Fixed foot of a floor-standing robot arm. Datum: the waist axis, at floor level.

- Floor: eight M20 bolts at ±180/±298 and ±255/±250 mm (across/along).
- Waist reducer: its fixed face sits at height 205, on the end of a 396 mm spigot 7 mm long. It has 18 M16 threads on a 344 mm circle, in three groups of six, and is bolted from below.
- Its turning case is 476 mm across and reaches down to height 212. Above height 262 it is 554 mm across, with 24 M12 bolts on a 520 mm circle that also go in from below.
- A 100 mm cable pipe passes down the axis; the cables leave through a connector box at the rear, 506 mm wide inside.
- Lifting brackets: M16 bolts at ±230 and ±268/±310, height 52.
- Waist stop: four M12 bolts at ±50 and ±80 mm across, 330 mm behind the axis, height 208.
- Small fittings: a 10 mm dowel, 140 mm in front of the axis, sets the reducer's angle. Cable clamps hang underneath on M6 screws at ±45/-225 and ±72/-47 mm. A cable bridge stands on two M8 screws at ±118/-388 mm, height 208. An M12 hole in the drum's side, at height 222, takes the mastering gauge.
- Old grease must drain from under the reducer.
- Loads: 20,000 N m tipping any way, 11,000 N m twisting.
- Dusty welding shop; 2,500 a year.

Acting diagonally, the tipping moment puts 20,000,000 × √((255 / 389,700)² + (250 / 605,200)²) = 15.5 kN on the worst floor bolt. Strength is easy here, and stiffness and access set the shape. I choose a grey-iron sand casting: a drum with 15 mm walls on a foot of 590 × 690 × 32 mm.

The drum carries a 27 mm deck with the reducer's seat, a 4 mm recess bored to 396.2 mm. A ring groove down to height 200 leaves the turning case 12 mm underneath and 5.6 mm at its side.

All waist bolts can be reached from inside. A hand hole of 160 × 96 mm opens the front, and one 22 mm hole through the deck lets each M12 bolt be reached as the case turns over it.

Grease leaves through a way drilled in a rib of the deck, to an M20 port on the drum's side. The rear is an open frame, milled outside for a connector box, and a tunnel behind it takes the cables to the middle.

The model, in CadQuery:

```python
"""Base."""

import math
import cadquery as cq

STOCK = 3  # left on castings for machining
SHEET = 2
PLAY = 0.1  # of a milled pilot round a bought unit's spigot, on the radius
LEAD_IN, SPOT = 0.8, 2  # the 30 degree mouth of a seat, and the depth of a bolt's seat in cast skin
PITCH = {6: 1, 12: 1.75, 16: 2, 20: 1.5}
CLEAR = {16: 17.5, 20: 24}
MAIN_DOWEL = (10, 24)
FAN = (-32.5, -19.5, -6.5, 6.5, 19.5, 32.5)
HUB_R, CLUSTER_R, BOLT_R, DOWEL_R = 198, 172, 260, 140  # of the waist's reducer
RV_PILOT = 4
POSTS = (0, 120, 240)
FOOT_W, FOOT_L, FOOT_H = 590, 690, 32
DRUM_R, DRUM_H, BASE_WALL = 293, 240, 15
CHEEK_X, CHEEK_Y, CHEEK_H = 302, (-215, 170), 182
DECK_UNDER, CARRIER_Z = 178, 205
BOX_X, BOX_Y, BOX_Z = 255, (-440, -352), (8, 210)
FRAME_Y, FRAME_X, FRAME_TOP = (-412, -345), BOX_X - SHEET - 0.4, BOX_Z[1] - SHEET  # the frame is milled where the box slides over it
POCKET_X = 470
POCKET_Y = 310
POCKET_W = 180
OUTRIGGER_L = 170
OUTRIGGER_Z = 52
OUTRIGGER_X = POCKET_X - POCKET_W / 2 - OUTRIGGER_L
OUTRIGGER_BOLTS = (20, 58)
PIPE_D = 100
BRIDGE_W = 200
BRIDGE_Y = -398
HATCH_Y, HATCH_Z, HATCH_W, HATCH_H = 337, 108, 160, 96  # the hand hole to the waist's bolts
WAIST_MARK = 198  # the angle of the waist's zero marks
GAUGE_R, GAUGE_ANGLE, GAUGE_Z = 294, 194, 222  # a boss for the mastering gauge
CHEEK_HOLES = [(136, 155), (136, 88)]  # y, z on the left cheek
DRAIN_ANGLE, DRAIN_R, DRAIN_Z, DRAIN_D, DRAIN_RIB = 45, (59, 292), 182, 20, 18  # the waist's grease leaves from under the reducer, through a rib of the deck
HANGER_T, HANGER_X, HANGER_FOOT = 4, (58, 86), 14
DOG_Y = 330
STOP_T = 25
STOP_BOLTS = (-80, -50, 50, 80)
CLAMP = 50
CLAMP_PITCH = 90
BOX_SCREWS = {-1: [(-388, 78), (-388, 160)], 1: [(-388, 78), (-400, 160), (-368, 160)]}  # y, z on each side; the upper right ones also hold a shelf outside the box
SIDES = (-1, 1)
UP, DOWN = (0, 0, 1), (0, 0, -1)


def polar(r, angle):
    return r * math.cos(math.radians(angle)), r * math.sin(math.radians(angle))


def rounded(corners):
    """A sketch through corners (u, v) or (u, v, radius)."""
    sketch = cq.Sketch().polygon([c[:2] for c in corners + corners[:1]])
    for corner in corners:
        if len(corner) > 2:
            u, v, r = corner
            sketch = sketch.reset().vertices(cq.selectors.NearestToPointSelector((u, v, 0))).fillet(r)
    return sketch.reset()


def spun(profile):
    """A body of revolution from corners (radius, height) or (radius, height, fillet)."""
    return cq.Workplane("XZ").placeSketch(rounded(profile)).revolve(360, (0, 0, 0), (0, 1, 0))


def outline(x0, x1, y0, y1, r, z):
    return (
        cq.Workplane(origin=(0, 0, z))
        .moveTo(x0 + r, y0)
        .lineTo(x1 - r, y0)
        .tangentArcPoint((r, r))
        .lineTo(x1, y1 - r)
        .tangentArcPoint((-r, r))
        .lineTo(x0 + r, y1)
        .tangentArcPoint((-r, -r))
        .lineTo(x0, y0 + r)
        .tangentArcPoint((r, -r))
        .close()
        .val()
    )


def mound(x0, x1, y0, y1, r, start, end, edge=0, draft=1.5):
    """A drafted block with round corners, and the edge of its end face rounded."""
    lean = abs(end - start) * math.tan(math.radians(draft))
    foot = outline(x0, x1, y0, y1, r, start)
    top = outline(x0 + lean, x1 - lean, y0 + lean, y1 - lean, r - lean, end)
    block = cq.Workplane(obj=cq.Solid.makeLoft([foot, top], True))
    return block.faces(">Z" if end > start else "<Z").edges().fillet(edge) if edge else block


def panel(x0, x1, z0, z1, r, y0, y1):
    """An upright block, with round corners as seen along Y."""
    return (
        cq.Workplane(origin=(x0, y0, z0))
        .box(x1 - x0, y1 - y0, z1 - z0, centered=False)
        .edges("|Y")
        .fillet(r)
    )


def turned(block, angle):
    return block.rotate((0, 0, 0), (0, 0, 1), angle)


def tap_drill(d):
    return {12: 10.2}.get(d, d - PITCH[d])


def seat(z, d, depth):
    """A seat with a lead-in, open upward from its floor."""
    r, mouth = d / 2, depth + 0.5
    flare = (LEAD_IN + 0.5) * math.tan(math.radians(30))
    return spun([(0, z), (r, z), (r, z + depth - LEAD_IN), (r + flare, z + mouth), (0, z + mouth)])


def holes(spots, way, d, depth, kind="drill"):
    """Holes into a face that looks along way; a negative depth goes through. kind: drill, ream, tap, or spot for a flat floor."""
    r, deep = d / 2, abs(depth) + 0.5 * (depth < 0)
    point = math.tan(math.radians(31))
    profile = [(0, 0.5), (r, 0.5), (r, -deep)]
    if depth < 0 or kind == "spot":
        profile += [(0, -deep)]
    elif kind == "drill":
        profile += [(0, -deep - r * point)]
    else:
        core, past = (tap_drill(d) / 2, 3 * PITCH[d]) if kind == "tap" else (r - 0.04, 1)
        profile += [(core, -deep), (core, -deep - past), (0, -deep - past - core * point)]
    tool = spun(profile).val()
    return cq.Compound.makeCompound(
        [tool.moved(cq.Location(cq.Plane(origin=spot, normal=way))) for spot in spots]
    )


def base_body():
    groove = rounded([(-70, CHEEK_H + 5), (-50, CHEEK_H - 10, 8), (-5, CHEEK_H - 10, 8), (15, CHEEK_H + 5)])
    body = (
        mound(-CHEEK_X, CHEEK_X, *CHEEK_Y, 16, -STOCK, CHEEK_H, 6)
        .cut(cq.Workplane("YZ", origin=(-CHEEK_X, 0, 0)).placeSketch(groove).extrude(CHEEK_X))
        .union(mound(-FOOT_W / 2, FOOT_W / 2, -FOOT_L / 2, FOOT_L / 2, 25, -STOCK, FOOT_H, 5))
        .union(spun([(0, -STOCK), (DRUM_R, -STOCK), (DRUM_R - 5, DRUM_H, 12), (245, DRUM_H, 3), (243, 200, 5), (211, 200, 3), (210, CARRIER_Z + RV_PILOT), (0, CARRIER_Z + RV_PILOT)]))
        .union(mound(-125, 125, 200, 335, 20, 10, 190, 8))  # bay of the hand hole
        .union(panel(-HATCH_W / 2 - 20, HATCH_W / 2 + 20, 20, HATCH_Z + HATCH_H / 2 + 14, 8, HATCH_Y - 12, HATCH_Y))
        .union(mound(-140, 140, FRAME_Y[1] - 8, -200, 14, 10, 198, 8))  # cable tunnel
        .union(turned(mound(270, GAUGE_R + 1, -20, 20, 5, CHEEK_H - 12, DRUM_H - 4, 3), GAUGE_ANGLE))
        .union(turned(mound(270, DRAIN_R[1] + 4.5, -24, 24, 8, 10, DRAIN_Z + 20, 2), DRAIN_ANGLE))
        .union(mound(-104, 104, FRAME_Y[1] - 6, STOP_T / 2 + 2 - DOG_Y, 5, 190, FRAME_TOP + STOCK))  # pad of the waist's stop
        .union(panel(-FRAME_X - STOCK, FRAME_X + STOCK, -STOCK, FRAME_TOP + STOCK, 17, *FRAME_Y))
    )
    for x in (-250, 250):
        for y in (-POCKET_Y, POCKET_Y):
            body = body.union(mound(x - 40, x + 40, y - 29, y + 29, 10, 10, OUTRIGGER_Z))
    return body


def base_room():
    inner = DRUM_R - BASE_WALL
    return (
        spun([(0, -20), (inner, -20), (inner - 4, DECK_UNDER, 15), (PIPE_D / 2 - STOCK, DECK_UNDER), (PIPE_D / 2 - STOCK, 215), (0, 215)])
        .union(mound(BASE_WALL - CHEEK_X, CHEEK_X - BASE_WALL, CHEEK_Y[0] + BASE_WALL, CHEEK_Y[1] - BASE_WALL, 16, -20, CHEEK_H - BASE_WALL, 6))
        .union(mound(-110, 110, 200, 320, 16, -20, 175, 6))
        .union(mound(-125, 125, FRAME_Y[1] - 30, -200, 16, -20, 176, 6))
        .union(
            panel(BASE_WALL - FRAME_X, FRAME_X - BASE_WALL, 20, FRAME_TOP - BASE_WALL, 8, FRAME_Y[0] - 10, FRAME_Y[1] - 11)
            .faces(">Y")
            .edges()
            .fillet(5)
        )
        .union(panel(-HATCH_W / 2, HATCH_W / 2, HATCH_Z - HATCH_H / 2, HATCH_Z + HATCH_H / 2, 20, HATCH_Y - 30, HATCH_Y + 10))
        .cut(turned(mound(PIPE_D / 2 + 2, DRUM_R, -DRAIN_RIB, DRAIN_RIB, 10, DECK_UNDER + 2, DRAIN_Z - DRAIN_RIB, 8), DRAIN_ANGLE))
    )


base = base_body().cut(base_room())
base = base.cut(cq.Workplane(origin=(0, 0, -50)).box(1000, 1000, 50, centered=(True, True, False)))
mill_y = (FRAME_Y[0] - 1, STOP_T / 2 + 3 - DOG_Y)
base = base.cut(
    cq.Workplane(origin=(-BOX_X - 9, mill_y[0], FRAME_TOP))
    .box(2 * (BOX_X + 9), mill_y[1] - mill_y[0], 2 * STOCK, centered=False)
)

carrier_bolts = [polar(CLUSTER_R, 90 + post + a) for post in POSTS for a in FAN]
slot_y = (FRAME_Y[0] - 12, BOX_Y[1] + 1)
frame_sides = (
    cq.Workplane(origin=(0, 0, -1))
    .pushPoints([(side * (FRAME_X + 10), sum(slot_y) / 2) for side in SIDES])
    .slot2D(slot_y[1] - slot_y[0] + 20, 20, 90)
    .extrude(FRAME_TOP + 1.5)
)
hatch_screws = [(sx * (HATCH_W / 2 + 11), HATCH_Y, HATCH_Z + sz * (HATCH_H / 2 - 10)) for sx in SIDES for sz in SIDES]
floor_bolts = [(sx * x, sy * y, FOOT_H) for x, y in ((180, 298), (255, 250)) for sx in SIDES for sy in SIDES]
outrigger_bolts = [(sx * (OUTRIGGER_X + x), sy * POCKET_Y, OUTRIGGER_Z) for sx in SIDES for sy in SIDES for x in OUTRIGGER_BOLTS]
hanger_y = -CLAMP / 2 - 2 * HANGER_T - HANGER_FOOT
drain_way = (*polar(1, DRAIN_ANGLE), 0)
drain = (*polar(DRAIN_R[1], DRAIN_ANGLE), DRAIN_Z)

base = (
    base.cut(seat(CARRIER_Z, 2 * (HUB_R + PLAY), RV_PILOT))
    .cut(seat(DECK_UNDER - 1, PIPE_D, CARRIER_Z - DECK_UNDER + 1))
    # carrier bolts, with the spot faces on which their heads bear
    .cut(holes([(x, y, DECK_UNDER) for x, y in carrier_bolts], DOWN, 30, SPOT, "spot"))
    .cut(holes([(x, y, DECK_UNDER + SPOT) for x, y in carrier_bolts], DOWN, CLEAR[16], DECK_UNDER + SPOT - CARRIER_Z))
    # carrier dowel
    .cut(holes([(0, DOWEL_R, CARRIER_Z)], UP, MAIN_DOWEL[0], MAIN_DOWEL[1] / 2, "ream"))
    # waist mark
    .cut(holes([(*polar(274, WAIST_MARK), DRUM_H)], UP, 3, 1.5))
    .cut(holes([(0, BOLT_R, DRUM_H)], UP, 22, DECK_UNDER - 14 - DRUM_H))  # each case bolt comes over it in turn, and down to the hand hole
    .cut(frame_sides)
    .cut(holes(hatch_screws, (0, 1, 0), 6, -22, "tap"))
    # stop bolts
    .cut(holes([(x, -DOG_Y, FRAME_TOP) for x in STOP_BOLTS], UP, 12, -32, "tap"))
    .cut(holes(floor_bolts, UP, CLEAR[20], -FOOT_H))
    .cut(holes(outrigger_bolts, UP, 16, 34, "tap"))
    # clamp screws
    .cut(holes([(side * CLAMP_PITCH / 2, -225, DECK_UNDER) for side in SIDES], DOWN, 6, 12, "tap"))
    # hanger screws
    .cut(holes([(side * sum(HANGER_X) / 2, hanger_y, DECK_UNDER) for side in SIDES], DOWN, 6, 14, "tap"))
    # drain port, way and thread
    .cut(holes([(*polar(DRAIN_R[0], DRAIN_ANGLE), CARRIER_Z)], UP, 12, CARRIER_Z - DRAIN_Z))
    .cut(holes([drain], drain_way, DRAIN_D - PITCH[DRAIN_D], DRAIN_R[1] - DRAIN_R[0] - 2))
    .cut(holes([drain], drain_way, DRAIN_D, 14, "tap"))
    # gauge hole
    .cut(holes([(*polar(GAUGE_R, GAUGE_ANGLE), GAUGE_Z)], (*polar(1, GAUGE_ANGLE), 0), 12, 18, "tap"))
    # cheek holes
    .cut(holes([(-CHEEK_X, y, z) for y, z in CHEEK_HOLES], (-1, 0, 0), 6, -22, "tap"))
    # bridge screws
    .cut(holes([(side * (BRIDGE_W / 2 + 18), BRIDGE_Y + 10, FRAME_TOP) for side in SIDES], UP, 8, -BASE_WALL, "tap"))
)
for side, spots in BOX_SCREWS.items():
    base = base.cut(holes([(side * FRAME_X, y, z) for y, z in spots], (side, 0, 0), 6, -BASE_WALL, "tap"))

result = base
```
